Fitters change a mower's drive belts through the floor of the tray in which they run. This cover closes that opening and also keeps the clutch's coil from turning. The opening's centre is the datum, x lengthwise, y across, in mm.
- The opening is 76 (x) by 150 (y), with round ends.
- M6 threads in the floor at x ±49, y ±60.
- The crankshaft's axis is at y -45. The coil's forked tab needs an 8 mm pin at y 45, engaging 15 to 19 above the floor's underside.
- The clutch's brake puts 10 N m on the coil.
- The blade bar sweeps past 15 below the floor; keep 5 clear, screw heads included.
- Cut grass and stones hit it from below.
- One per machine, 300 a year, removed with hand tools.

The blade bar leaves only 15 mm, so the cover has to be flat. Sheet of 3.04 mm, with a button-headed M8 screw as the pin, takes 7.4 mm and leaves nearly 8.

The pin stands 90 mm from the crankshaft, so the brake loads it with 10 / 0.09 = 111 N. At about 17 mm above the plate that is only 2 N m, which S235 of this thickness carries easily. Since the pin is fixed in the cover, taking the cover off also clears it from the belts' way.

At 116 × 186 mm, it laps the floor by 18 mm or more all round, which keeps grass out without a seal. Four 6.6 mm holes take the M6 screws and one of 9 mm the pin. Corners have a radius of 10 mm. It is laser cut and powder coated.

The part in build123d (millimetres):

```python
"""Belt hatch. It carries the pin that holds the clutch's coil; with it off, the belts pass under the crankshaft.

x and y are the machine's: the opening's centre lies at x = 425, y = 15. z = 0 is the hatch's underside, and its top bears on the floor.
"""

from build123d import *

T_BODY = 3.04
CLEAR = {3: 3.4, 5: 5.5, 6: 6.6, 8: 9, 10: 11, 12: 13}  # clearance holes
SIDES = (-1, 1)  # left, right
CRANK_AT = (425, -30)
HATCH_AT = (CRANK_AT[0], 15)
HATCH = (116, 186)
HATCH_BOLTS = [(HATCH_AT[0] + a * 49, HATCH_AT[1] + b * 60) for a in SIDES for b in SIDES]
TORQUE_PIN = 90
PIN_SPOT = (CRANK_AT[0], CRANK_AT[1] + TORQUE_PIN)

with BuildPart() as hatch:
    with BuildSketch():
        with Locations(HATCH_AT):
            RectangleRounded(*HATCH, 10)
        with Locations(HATCH_BOLTS):
            Circle(CLEAR[6] / 2, mode=Mode.SUBTRACT)
        with Locations(PIN_SPOT):
            Circle(CLEAR[8] / 2, mode=Mode.SUBTRACT)
    extrude(amount=T_BODY)

result = hatch.part
```
